Behind the brush roller of a robot vacuum, dirt and air must not slip out under the cover. The cover rides on skids at a fixed height: its underside is 7 mm above the floor, and from it hangs a straight wall 146 mm long that ends 4 mm above the floor. A flexible strip is to close the rest. It has 2.9 mm between the wall's front face and the sweep of the bristles. It drags over tiles, joints and rugs at 0.3 m/s, wet or dry, and must not lift the floating roller unit, which rests on the floor with about 2.5 N. Needed: 30,000 a year.

A plain rectangle does this, so I cut it from EPDM sheet, which stands water and wear and needs only a steel-rule die. It is 146 mm long to match the wall and 7 mm high: 3 mm to glue to the wall's front face and 4 mm free, just reaching the floor. Thickness is the real choice. With a modulus of about 3 MPa, bending the whole free edge of a 1 mm strip by 1 mm takes some 1.7 N, sideways. At 2 mm it would take eight times as much, far more than the weight that holds the unit down. So it is 1 mm thick, which also leaves 1.9 mm to the bristles.

CAD program (FreeCAD, mm):

```python
"""Roller lip."""

import FreeCAD as App
import Part
from FreeCAD import Vector

WALL = 2.0
ROLLER_HALF = 73.0
HOOD_Z = 9.0

width = 2 * ROLLER_HALF
height = HOOD_Z - WALL

result = Part.makeBox(width, height, 1, Vector(-width / 2, -height / 2, 0))
Part.show(result)
```
